Two rods from a rover's left and right suspension meet at a level bar that swings about an upright axle and makes one side fall as the other rises. Design the bar.

- Datum: the axle's axis and the plane of the rods.
- It turns on two ball bearings, 15 x 28 x 7, stacked to 14 mm and centred on the plane. They go in from below, and their outer rings turn with the bar.
- The rods join it 60 mm to each side. Each ends in a ball joint 8 mm wide with a 5 mm bore and a head 18 mm across and 6 mm thick, and tilts by about 1 degree.
- Each rod pushes or pulls with 1 kN, square to the bar, both the same way.
- A fixed plate lies 10 mm above the plane. It covers the middle of the bar, but not the pins of the rods' joints, whose heads stand 4 mm high.
- The axle hangs from that plate, with a collar 24 mm across that reaches down to 7.5 mm above the plane.
- It swings 14 degrees each way.
- One per rover, three rovers a year.

To keep the rods from twisting the bar, everything is centred on one plane. The bar is 16 mm thick, and each end is a fork that holds its ball joint in the middle, on a pin in double shear. The slot is 8.1 mm wide, which leaves cheeks of 3.95 mm, and it runs 11 mm in from the pin, clear of the joint's head, which is 9 mm in radius.

Each rod bends the bar with 1 kN x 60 mm = 60 N m at the axle. There the section is a hub 37 mm across with a 28 mm seat through it, and the stress is about 29 MPa, low for 7075. From hub to fork the sides taper to a round end of 8 mm radius, as the bending falls.

The seat is bored to 27.98 mm, a press fit, since the outer rings turn with the bar. A 1 mm lip at the top stops them. The top face stays 2 mm below the plate.

The bar is milled from both sides, and the forks are slotted on edge.

The part in build123d (millimetres):

```python
"""Differential bar. The axle's axis is z; z = 0 is the bar's underside, 8 below the plane of the rods."""

from math import acos, cos, degrees, radians, sin
from build123d import *

def sind(angle):
    return sin(radians(angle))


def cosd(angle):
    return cos(radians(angle))


LEAD = 0.4  # lead-in chamfer of the bearings' seat
TIGHT = 0.02
ROD_X = 60
ROD_END_W = 8
FORK_W, FORK_GAP, FORK_DEEP = 16, ROD_END_W + 0.1, 11  # each rod end lies in a fork, on a pin in double shear
PIN_SEAT = 5.02
BAR_HUB_R, BAR_END_R, BAR_LIP, BAR_BEARING = 18.5, 8, 1, (15, 28, 7)  # two 6902 centred on the rods: 1 kN each, of 2.2 static
BAR_SEAT = BAR_BEARING[1] - TIGHT


def on(places, *within):
    """Each of the inner places on each of the outer ones."""
    return [place * inner for place in places for inner in within]


def paired(points, z=0):
    """Each point and its twin across x = 0."""
    return [Pos(way * x, y, z) for x, y in points for way in ((1, -1) if x else (1,))]


DOWN = (Align.CENTER, Align.CENTER, Align.MAX)


def outline(*points, radius=0):
    with BuildSketch() as sketch:
        Polygon(*points, align=None)
        if radius:
            fillet(sketch.vertices(), radius)
    return sketch.sketch


def whole(half):
    """The points of a half outline at x >= 0, continued round the other half."""
    points = [(x, y) for x, y in half if x]
    return points + [(-x, y) for x, y in reversed(points)]


def quartered(corner):
    """The points of a quarter outline, from the y axis toward the x axis, continued all round."""
    return whole([*corner, *((x, -y) for x, y in reversed(corner))])


def slab(length, width, radius):
    with BuildSketch() as sketch:
        RectangleRounded(length, width, radius)
    return sketch.sketch


def turned(*points, mode=Mode.ADD):
    """Revolves an outline of (diameter, z) points about z."""
    revolve(Plane.XZ * outline(*((d / 2, z) for d, z in points)), Axis.Z, mode=mode)


def hole(places, d, depth):
    with Locations(*places):
        Cylinder(d / 2, depth, align=DOWN, mode=Mode.SUBTRACT)


BAR_FORKS = on(paired([(ROD_X, 0)], FORK_W / 2), Rot(90, 0, 0))

seat, end, floor = BAR_SEAT, BAR_END_R, FORK_W - BAR_LIP
lean = degrees(acos((BAR_HUB_R - end) / ROD_X))
with BuildPart() as bar:
    with BuildSketch():
        Circle(BAR_HUB_R)
        with Locations((ROD_X, 0), (-ROD_X, 0)):
            Circle(end)
        Polygon(*quartered([(BAR_HUB_R * cosd(lean), BAR_HUB_R * sind(lean)), (ROD_X + end * cosd(lean), end * sind(lean))]), align=None)
    extrude(amount=FORK_W)
    turned((0, 0), (seat + 2 * LEAD, 0), (seat, LEAD), (seat, floor), (seat - 2.5, floor), (seat - 2.5, FORK_W), (0, FORK_W), mode=Mode.SUBTRACT)
    for place in BAR_FORKS:
        extrude(place * slab(2 * FORK_DEEP, FORK_GAP, 3.5), amount=BAR_HUB_R, both=True, mode=Mode.SUBTRACT)
    hole(paired([(ROD_X, 0)], FORK_W), PIN_SEAT, FORK_W)

result = bar.part
```
